We want the ring that carries the magnets of an outer-rotor motor and closes their magnetic circuit. Datum is the ring's lower end, z = 0.

Inside it sit 28 magnets with alternating poles, each 5.5 mm wide, 15 mm high and 1.2 g, from z = 0.7 to 15.7, with their backs at radius 33.47. They put about 1.0 T across the air gap. An aluminium cap presses in from above with a 67.08 mm spigot, 3.5 mm long, and its shoulder lands at z = 17.2. A second ring presses in from below with the same diameter, 2.2 mm long, against z = 0. Both spigots are notched for the magnets, and their teeth reach between them. Outside, you may go to 75 mm.

The rotor turns at 6,200 rpm and delivers 3 N m. Rain and spray get into the motor, and rust behind a magnet would lift it. Quantity is 20,000 a year.

The ring has to carry flux from each magnet to its neighbours, which rules out aluminium and ordinary austenitic stainless. Mild steel S235 does it and turns well from tube.

Half of each magnet's flux flows each way round the ring. With a 1.5 mm wall that gives 1.0 T × 2.75 / 1.5 = 1.8 T, already close to saturation, so a thinner wall would leak flux. A thicker one would add mass at the rotor's largest radius. That sets 70 mm outside over a 67 mm bore.

Spin is a light load: all the magnets together press outward with about 0.034 × 0.0325 × 649² = 465 N, spread round the bore.

The bore gives both spigots 0.08 mm of interference. The ends are square and 17.2 mm apart, with 0.3 mm chamfers to start the presses. Zinc plating covers the bore as well, to keep rust from starting under the magnets; black paint covers the outside only.

CAD program (build123d, mm):

```python
"""Rotor ring. Its lower end, the brief's z = 0, lies at z = 35.8 here."""

from build123d import *

STATOR_D = 62
BELL_D = 70
RING_Z, RING_TOP, RING_EDGE = 35.8, 53, 0.3
AIR_GAP = 0.5
MAGNET_T = 2
MAGNET_R = STATOR_D / 2 + AIR_GAP
RING_BORE_R = MAGNET_R + MAGNET_T
LOW = (Align.CENTER, Align.CENTER, Align.MIN)

with BuildPart() as ring:
    with Locations((0, 0, RING_Z)):
        Cylinder(BELL_D / 2, RING_TOP - RING_Z, align=LOW)
    Hole(RING_BORE_R)
    chamfer(ring.edges().filter_by(GeomType.CIRCLE), RING_EDGE)

result = ring.part
```
